- Gives an underwater vehicle at least 12 kgf of lift in sea water, down to 300 m.
- Datum: centreline x 0, mid-length y 0, skids z 0; bow −y. The part lies at x > 0.
- Deck top z 380; side frame face x 280, with a 150 x 35 mm hand slot at y 0, z 408.
- Cover: underside z 495 amidships, 483 at x 230, about 470 at y −466 and 440; its lower edge is at z 450, x 273.
- Keep free: x < 69 forward of y −226; radius 107 about (0, 75); x < 72 from y −40 to 210.
- Transponder holder at (154, −120), on the deck before the float: a 60 mm stem with a 99 mm flange from z 479 to 487. A key reaches its set screw from the side at z 424.
- Hold-down pillars at (170, −400) and (188, 375): 20 mm, with 40 mm heads from z 456.
- 40 a year.

Lift at 30 bar asks for rigid subsea foam, about 250 kg/m³. The space gives some 17 litres, and 17 x (1.025 − 0.25) is 13 kgf.

Foam is routed from block, with no mould to pay for at 40 a year. The body fills the space out to x 278 but stops at z 447, under the cover's edge. A narrower crown goes on up inside the cover and arches from about z 465 at the ends to 474 amidships.

Everything that passes through has its own well:

- 102 mm for the transponder holder, which leaves 1.5 mm all round its flange as the float is lowered over it, and then 21 mm round the stem;
- a 109 mm radius about (0, 75);
- 23 mm holes for the pillars, with 43 mm counterbores whose floors at z 456 take the heads.

Behind the hand slot a pocket 160 mm long and 48 mm deep gives fingers room. A 10 mm hole, drilled in a jig from the side, leads the key to the set screw.

The part in CadQuery (millimetres):

```python
"""Port float."""

import cadquery as cq

LENGTH, WIDTH, HEIGHT = 1000, 600, 500
SIDE_T = 20
INNER = WIDTH / 2 - SIDE_T
DECK_T = 15
DECK_Z = 365
DECK_TOP = DECK_Z + DECK_T
BULKHEAD_T = 20
BULKHEAD_Y = -50
BULKHEAD_AFT = BULKHEAD_Y + BULKHEAD_T / 2
FIXINGS = [(170, -400), (188, 375)]
FLOAT_PLAN = [(74, -497, 75), (278, -497, 45), (278, 486, 30), (74, 486, 12), (74, 430, 16), (1, 430, 12), (1, 222, 12), (74, 222, 16),
              (74, -85, 16), (1, -85, 12), (1, -220, 12), (74, -220, 16)]  # x, y, radius
FLOAT_CROWN_PLAN = [(88, -466, 62), (248, -466, 62), (248, 440, 40), (88, 440, 12), (88, 402, 24), (9, 402, 12), (9, 230, 12), (88, 230, 24),
                    (88, -93, 24), (9, -93, 12), (9, -206, 12), (88, -206, 24)]
HAND_POCKET = (50, 160)  # depth and length of the fingers' room behind each hand slot
FLOAT_LEDGE, FLOAT_TOP, FLOAT_END, FLOAT_EDGE_R = 447, 474, 463, 6
PILLAR_D = 20
PILLAR_HEAD = 40
PILLAR_NECK_Z = 456
WELL_PLAY, KEY_HOLE = 3, 10
DUCT_WELL = 218
GUARD_AT = (154, -120)
HOLDER_D = 99
HOLDER_SET_Z = 44
WAIST_D = 70
THRUSTER_CLAMP = (WAIST_D, 115, 25)
VERTICAL_Y = BULKHEAD_AFT + THRUSTER_CLAMP[1]


def rounded(points):
    """A sketch through corners (u, v, radius)."""
    corners = [p[:2] for p in points]
    sketch = cq.Sketch().polygon(corners + corners[:1])
    for u, v, radius in points:
        sketch = sketch.reset().vertices(cq.selectors.NearestToPointSelector((u, v, 0))).fillet(radius)
    return sketch.reset()


KEY_MOUTH = (FLOAT_PLAN[1][0], GUARD_AT[1], DECK_TOP + HOLDER_SET_Z)
KEY_DEPTH = FLOAT_PLAN[1][0] - GUARD_AT[0] - HOLDER_D / 2


def float_block(well_at, well_d):
    """A port float with a well."""
    block = (
        cq.Workplane("XY", origin=(0, 0, DECK_TOP))
        .placeSketch(rounded(FLOAT_PLAN))
        .extrude(FLOAT_LEDGE - DECK_TOP)
        .faces(">Z")
        .edges()
        .fillet(FLOAT_EDGE_R)
    )
    crown = (
        cq.Workplane("XY", origin=(0, 0, FLOAT_LEDGE))
        .placeSketch(rounded(FLOAT_CROWN_PLAN))
        .extrude(HEIGHT - FLOAT_LEDGE)
    )
    # the crown arches under the fairing
    above = (
        cq.Workplane("YZ")
        .moveTo(-LENGTH / 2, FLOAT_END)
        .threePointArc((0, FLOAT_TOP), (LENGTH / 2, FLOAT_END))
        .lineTo(LENGTH / 2, HEIGHT + 1)
        .lineTo(-LENGTH / 2, HEIGHT + 1)
        .close()
        .extrude(WIDTH)
    )
    hand_pocket = (
        cq.Workplane("XY")
        .center(INNER, 0)
        .rect(2 * HAND_POCKET[0], HAND_POCKET[1])
        .extrude(HEIGHT)
        .edges("|Z")
        .fillet(20)
    )
    block = block.union(crown).cut(above).cut(hand_pocket)
    for at, d in (((0, VERTICAL_Y), DUCT_WELL), (well_at, well_d + WELL_PLAY)):
        block = block.cut(cq.Workplane("XY").moveTo(*at).circle(d / 2).extrude(HEIGHT))
    return (
        block.copyWorkplane(cq.Workplane("XY", origin=(0, 0, HEIGHT)))
        .pushPoints(FIXINGS)
        .cboreHole(PILLAR_D + WELL_PLAY, PILLAR_HEAD + WELL_PLAY, HEIGHT - PILLAR_NECK_Z)
    )


key_hole = cq.Workplane("YZ", origin=KEY_MOUTH).circle(KEY_HOLE / 2).extrude(-KEY_DEPTH)

result = float_block(GUARD_AT, HOLDER_D).cut(key_hole)
```
